A cooled laser unit in a small module gives off 0.9 W through its flat base, 10 × 5 mm, which lies 0.8 mm above the floor of a cast metal body. Fill that gap with something that carries the heat at a drop below 10 K, takes up tolerances of a tenth or two, and presses only lightly on the unit. It has to stay in place while the unit is swung in at an angle from above. The body may reach 70 °C; 100,000 modules are built a year.

The gap varies from module to module, so a hard spacer or a thin film of grease won't do. A soft, ceramic-filled silicone sheet will, and its self-adhesive face holds it to the floor while the laser swings in.

The sheet is 1.25 mm thick and squeezed to 0.8, by 36%. A 1.0 mm sheet would press more lightly, but if the gap grows by 0.2 mm it is 1.0 mm, that sheet's full thickness, and nothing presses it to the laser. The thicker one keeps 20% of squeeze there. At 8 × 4 mm it lies inside the 10 × 5 mm base, with 1 mm at each end and 0.5 mm at each side to spread into.

With a 3 W/m·K grade the drop is 0.9 × 0.0008 / (3 × 32e-6) = 7.5 K, and in a 1.0 mm gap at most 0.9 × 0.001 / (3 × 32e-6) = 9.4 K, so no grade of higher conductivity is needed. The squeeze spreads the sheet to about 40 mm² in that gap, which brings the drop nearer 7.5 K and leaves some room for the resistance at its two faces. The outline is a plain rectangle with 0.5 mm corners, which a steel-rule die cuts cleanly and which don't lift as easily as sharp ones.

In a 0.6 mm gap the sheet is squeezed by half and bulges past the base, so it needs a very soft grade, whose force there is still to be checked against what the laser unit may bear.

The part in FreeCAD (millimetres):

```python
"""Laser pad."""

import FreeCAD as App
import Part
from FreeCAD import Vector

PAD_T = 1.25  # keeps 20% of squeeze in a 1.0 mm gap
PAD_R = 0.5
LASER_PAD = (8, 4)


def die_cut(length, width, thickness, radius):
    pad = Part.makeBox(
        length, width, thickness, Vector(-length / 2, -width / 2, 0)
    )
    corners = [
        e for e in pad.Edges
        if abs(e.Vertexes[0].Z - e.Vertexes[1].Z) > thickness / 2
    ]
    return pad.makeFillet(radius, corners)


result = die_cut(*LASER_PAD, PAD_T, PAD_R)
Part.show(result)
```
